The electronics of a reception robot sit behind and between two upright columns in its torso and need a common carrier.

Heights above the floor, x from the middle line, y rearward from the neck axis, in mm:
- Columns: x 40 to 60, rear face at y 20; M5 slot nuts at x ±50, heights 249 and 541.
- Behind: boards with M3 corners at x ±45, heights 267/387 and 417/527.
- In front: a board at x ±31, heights 258/364; a router between the columns, M3 at x ±26, heights 415/495.
- Leads cross from back to front near 569 and rise on the neck axis into a shaft that turns 90° each way, its foot at 608. They must be held below it.
- Leads from below need tying.
- Brackets outside x ±60.

Light load, dry air. Boards are changed on site. 1,000 a year.

The load is light, so weight high in the robot matters more than strength. In 2.28 mm aluminium the tray is about half a kilogram lighter than in steel, and it needs no plating indoors. It is laser cut with a single bend.

The panel lies on the columns' rear faces, 118 mm wide to stay inside the brackets, and runs from 238 to 595 mm. Four screws hold it. Holes of 4.2 mm take pressed-in standoffs for all three boards, so a board comes off with its own screws; the router screws on through plain holes.

A window of 82 × 32 mm at 569 mm lets the leads through. Above it the sheet bends forward into a shelf at 603 mm, 5 mm under the turning shaft. A 25 mm hole on the neck axis takes the leads through a grommet. The grommet doesn't hold them: the bundle is about 10 mm thick and turns freely in its 20 mm bore, so a tie round the bundle alone would let the twist through to the plugs. The panel therefore has a row of four slots, 7 × 3.5 mm, at 543 mm, between the upper board and the window. Tied to the panel there with 2.5 mm ties, behind and in front, the leads twist above the ties and not at the plugs. Four slots at the foot take cable ties.

The part in build123d (millimetres):

```python
"""Board tray."""

from build123d import *

LIGHT = 2.28
CLEAR = {2: 2.4, 3: 3.4, 4: 4.5, 5: 5.5, 6: 6.6, 8: 9}  # clearance holes
CLINCH = {3: 4.2, 4: 5.4, 5: 6.4, 8: 10.5}  # holes for self-clinching nuts and standoffs
COLUMN = (20, 40)
COLUMN_X = 50
COLUMN_OUT, COLUMN_BACK = COLUMN_X + COLUMN[0] / 2, COLUMN[1] / 2
BOARD_TRAY_SPAN, BOARD_TRAY_SCREW_ZS = (238, 595), (249, 541)
OVER_TRAY, TRAY_WINDOW, SHELF_TOP, SHELF_W, SHELF_HOLE = 569, (82, 32), 603, 72, 25  # the cables pass the window and rise through the shelf
TIE_Z = 543  # leads tied here, between the upper board and the window, keep the neck's twist from the plugs
BOARD_INSET = 5
POWER_BOARD = (100, 130)
POWER_BOARD_Z = 327
CONTROL_BOARD, CONTROL_BOARD_Z = (100, 120), 472
BRAKE_BOARD = (72, 116)
BRAKE_BOARD_Z = 311
ROUTER_Z = 455
ROUTER_SCREW = (26, 40)
Z = Vector(0, 0, 1)


def folded(plane, line, t, width, corner=3):
    """A strip of sheet that lies to the left of a line of corners, bent to an inside radius of its thickness, and centred on the plane."""
    points = [Vector(point) for point in line]
    lefts = [Z.cross(b - a).normalized() for a, b in zip(points, points[1:])]
    mitres = [lefts[0], *[(a + b) / (1 + a.dot(b)) for a, b in zip(lefts, lefts[1:])], lefts[-1]]
    others = [point + mitre * t for point, mitre in zip(points, mitres)]
    with BuildPart() as strip:
        with BuildSketch(plane.offset(-width / 2)) as section:
            Polygon(*points, *reversed(others), align=None)
            for k, (a, b) in enumerate(zip(lefts, lefts[1:]), 1):
                turns_left = a.cross(b).Z > 0
                fillet(section.vertices().sort_by_distance(points[k])[0], t * (1 + turns_left))
                fillet(section.vertices().sort_by_distance(others[k])[0], t * (2 - turns_left))
        extrude(amount=width, dir=plane.z_dir)
        if corner:
            fillet(across_sheet(strip.part, t), corner)
    return strip.part


def across_sheet(part, t):
    """The corners of a sheet piece's outline."""
    return [edge for edge in part.edges().filter_by(GeomType.LINE) if abs(edge.length - t) < 1e-4]


def four(x, y, about=(0, 0)):
    """The corners of a rectangle of holes."""
    return [(about[0] + i * x, about[1] + j * y) for i in (-1, 1) for j in (-1, 1)]


SIDES = (-1, 1)


def board_holes(size):
    return four(size[0] / 2 - BOARD_INSET, size[1] / 2 - BOARD_INSET)


BOARD_SCREWS = [(x, middle + z) for size, middle in ((POWER_BOARD, POWER_BOARD_Z), (CONTROL_BOARD, CONTROL_BOARD_Z)) for x, z in board_holes(size)]
BRAKE_SCREWS = [(x, BRAKE_BOARD_Z + z) for x, z in board_holes(BRAKE_BOARD)]
BOARD_TRAY_SCREWS = [(side * COLUMN_X, z) for side in SIDES for z in BOARD_TRAY_SCREW_ZS]
ROUTER_SCREWS = four(*ROUTER_SCREW, (0, ROUTER_Z))

(low, high), back = BOARD_TRAY_SPAN, COLUMN_BACK + LIGHT
with BuildPart() as tray:
    add(folded(Plane.YZ, [(back, high - 6), (back, SHELF_TOP), (-COLUMN_BACK, SHELF_TOP)], LIGHT, SHELF_W))
    with Locations((0, 0, SHELF_TOP)):
        Hole(SHELF_HOLE / 2, LIGHT)
    with BuildSketch(Plane.XZ.offset(-back)):
        with Locations((0, (low + high) / 2)):
            RectangleRounded(2 * COLUMN_OUT - 2, high - low, 4)
        with Locations((0, OVER_TRAY)):
            RectangleRounded(*TRAY_WINDOW, 5, mode=Mode.SUBTRACT)
        with Locations((0, low + 8), (0, TIE_Z)):  # slots for cable ties
            with GridLocations(16, 0, 4, 1):
                SlotOverall(7, 3.5, mode=Mode.SUBTRACT)
        for d, spots in (CLEAR[5], BOARD_TRAY_SCREWS), (CLINCH[3], BOARD_SCREWS + BRAKE_SCREWS), (CLEAR[3], ROUTER_SCREWS):
            with Locations(*spots):
                Circle(d / 2, mode=Mode.SUBTRACT)
    extrude(amount=LIGHT)

result = tray.part
```
